- Front cap of a stepper motor, and its mount on a lifter's body. Datum: the stator stack's front face, forward positive.
- Stack: 42 mm square with corners cut so that each side keeps a 29 mm flat, 26.2 mm bore. Its coil former stands 3.8 mm out, inside an octagon 36.2 mm across flats.
- Bearing: 21 × 5 mm, front face at 4.1 mm. A wave washer and shim need 0.65 mm ahead of it.
- Four M3 tie screws on a 31 mm square reach 8 mm past the datum.
- Body: rear face at 8.5 mm, 56 mm square, with a 49 mm pilot bore 2.5 mm deep and four M4 threads on a 47.14 mm square. The M4 screws enter from the motor side.
- A buffer tube, 25 mm outside, is bonded on with its end at 9 mm. It takes 290 N, and the bearing as much.
- A 5.6 mm screw passes through; its nut, in the end of the 12 mm shaft, reaches 6.6 mm.
- 400 a year.

One part serves as motor cap and mounting flange, so the bearing is located on the body without an adaptor plate. It is milled from 6061-T6: first the motor side with all holes, then the pilot and buffer seat.

Toward the stack, a 1.3 mm spigot enters the stator's bore and four corner lips reach 1.8 mm over the stack to clock it. The bearing is bored into the same boss, which keeps the rotor central. Its seat lies 4.75 mm ahead of the datum and 6.05 mm deep from the spigot's end, for bearing, washer and shim, 5.65 mm together. Round the boss a 4.5 mm deep room clears the coil former by 0.7 mm.

The flange is 56 mm square and 5 mm thick, with its M4 holes outside the motor, so the screws can be reached with the motor closed. The pilot is 48.97 mm across and 2 mm high. A recess 1.5 mm deep centres the buffer. The M3 threads use the full 8 mm offered.

The part in FreeCAD (millimetres):

```python
"""Motor flange. The motor's front cap, with a flange on the NEMA 23 hole square. The stack sits on z = 0, and forward is -z.

Stations (names in _Y) count forward from the body's rear face, which is z = -8.5.
"""

import FreeCAD as App
import Part
from FreeCAD import Vector
from math import cos, pi, sin

LEAD_IN = 0.4
EDGE = 0.3
FIT = 0.03                                  # clearance that comes off a spigot
CLEAR = {2: 2.4, 2.5: 2.9, 3: 3.4, 4: 4.5}  # clearance holes
LIFT_DOWN = 28
BOX = 56
PILOT_D = 49
NEMA23 = 47.14
CARRIAGE_Y = (60.5, 126.5)
BUFFER_D = 25
BUFFER_LONG = 32
FLANGE_THICK, FLANGE_CORNER, PILOT_HIGH = 5, 3, 2
FRAME, CAP_FLAT, STACK_FLAT, LIP = 42, 34, 29, 1.8
STACK_Y = (-24.5, -8.5)
NEMA17 = 31
STATOR_BORE = 26.2
CAP_ROOM_R, CAP_ROOM_CORNER, CAP_SPIGOT, CAP_HOLE_D = 18.3, 2.5, 1.3, 16
FLANGE_ROOM = 4.5
BEARING_D = 21
BEARING_WIDE = 5
BEARING_SPAN = 14.2
WAVE_GAP = 0.45
SHIM_THICK = 0.2
ROTOR_Y = sum(STACK_Y) / 2
BEARINGS_Y = (ROTOR_Y - BEARING_SPAN / 2 - BEARING_WIDE, ROTOR_Y + BEARING_SPAN / 2)
BUFFER_Y = CARRIAGE_Y[0] - LIFT_DOWN - BUFFER_LONG


def square(side):
    """The four corners of a hole square."""
    return [(i * side / 2, j * side / 2) for i, j in ((1, 1), (-1, 1), (-1, -1), (1, -1))]


def half_section(points):
    """The section of a round piece, from (diameter, z) points."""
    corners = [Vector(d / 2, 0, z) for d, z in points]
    return Part.Face(Part.makePolygon(corners + corners[:1]))


def prism(points, z, high):
    """A straight block on these corners, from z upwards."""
    corners = [Vector(x, y, z) for x, y in points]
    return Part.Face(Part.makePolygon(corners + corners[:1])).extrude(Vector(0, 0, high))


def upright_edges(shape):
    """The edges of a block that run along z."""
    return [e for e in shape.Edges if e.BoundBox.ZLength > 1]


def frame_corners(flat):
    """Corners of the motor's square, cut off so that each side keeps this flat."""
    a, b = FRAME / 2, flat / 2
    return [(a, -b), (a, b), (b, a), (-b, a), (-a, b), (-a, -b), (-b, -a), (b, -a)]


def octagon(r):
    """Corners of an octagon whose sides lie r from the axis."""
    reach = r / cos(pi / 8)
    return [(reach * cos(pi / 8 + k * pi / 4), reach * sin(pi / 8 + k * pi / 4)) for k in range(8)]


LIP_FLAT = STACK_FLAT + 0.2
CAP_SPIGOT_D = STATOR_BORE - FIT
FLANGE_LONG = -STACK_Y[1]
FLANGE_SEAT = BEARINGS_Y[1] + BEARING_WIDE + WAVE_GAP + SHIM_THICK - STACK_Y[1]
BUFFER_SEAT_D, BUFFER_SEAT = BUFFER_D + 0.1, PILOT_HIGH - BUFFER_Y


def cap_lips():
    """The four corners of a cap that reach over the stack and clock it."""
    reach = (FRAME + LIP_FLAT) / 2
    inside = prism([(reach, 0), (0, reach), (-reach, 0), (0, -reach)], -1, LIP + 2)
    return prism(frame_corners(CAP_FLAT), 0, LIP).cut(inside)


def cap_room(deep):
    """The room for the coils' end turns, round the bearing boss."""
    room = prism(octagon(CAP_ROOM_R), -deep, deep)
    room = room.makeFillet(CAP_ROOM_CORNER, upright_edges(room))
    return room.cut(Part.makeCylinder(CAP_SPIGOT_D / 2, deep + 2, Vector(0, 0, -deep - 1)))


def cap_boss(seat, long):
    """Spigot for the stator's bore, and what is bored out of it for the bearing."""
    spigot = [(0, 0), (CAP_SPIGOT_D, 0), (CAP_SPIGOT_D, CAP_SPIGOT - EDGE), (CAP_SPIGOT_D - 2 * EDGE, CAP_SPIGOT), (0, CAP_SPIGOT)]
    bore = [(0, CAP_SPIGOT), (BEARING_D + 2 * EDGE, CAP_SPIGOT), (BEARING_D, CAP_SPIGOT - EDGE), (BEARING_D, -seat),
            (CAP_HOLE_D + 2, -seat), (CAP_HOLE_D + 2, -seat - 0.5), (CAP_HOLE_D, -seat - 0.5), (CAP_HOLE_D, -long), (0, -long)]
    return [half_section(points).revolve(Vector(0, 0, 0), Vector(0, 0, 1), 360) for points in (spigot, bore)]


front = -FLANGE_LONG - PILOT_HIGH
spigot, bore = cap_boss(FLANGE_SEAT, FLANGE_LONG + PILOT_HIGH)

body = prism(frame_corners(CAP_FLAT), FLANGE_THICK - FLANGE_LONG, FLANGE_LONG - FLANGE_THICK)

plate = Part.makeBox(BOX, BOX, FLANGE_THICK, Vector(-BOX / 2, -BOX / 2, -FLANGE_LONG))
plate = plate.makeFillet(FLANGE_CORNER, upright_edges(plate))
for x, y in square(NEMA23):
    plate = plate.cut(Part.makeCylinder(CLEAR[4] / 2, FLANGE_THICK + 2, Vector(x, y, -FLANGE_LONG - 1)))

pilot = Part.makeCylinder((PILOT_D - FIT) / 2, PILOT_HIGH, Vector(0, 0, front))
pilot = pilot.makeChamfer(LEAD_IN, [e for e in pilot.Edges if e.CenterOfMass.z < front + 0.01])

flange = body.multiFuse([plate, pilot, cap_lips()]).removeSplitter()
flange = flange.cut(cap_room(FLANGE_ROOM))
flange = flange.fuse(spigot).removeSplitter()
flange = flange.cut(bore)
for x, y in square(NEMA17):
    flange = flange.cut(Part.makeCylinder(3 / 2, LIP - front + 2, Vector(x, y, front - 1)))
# Seat of the lower buffer
flange = flange.cut(Part.makeCylinder(BUFFER_SEAT_D / 2, BUFFER_SEAT, Vector(0, 0, front)))

result = flange.removeSplitter()
Part.show(result)
```
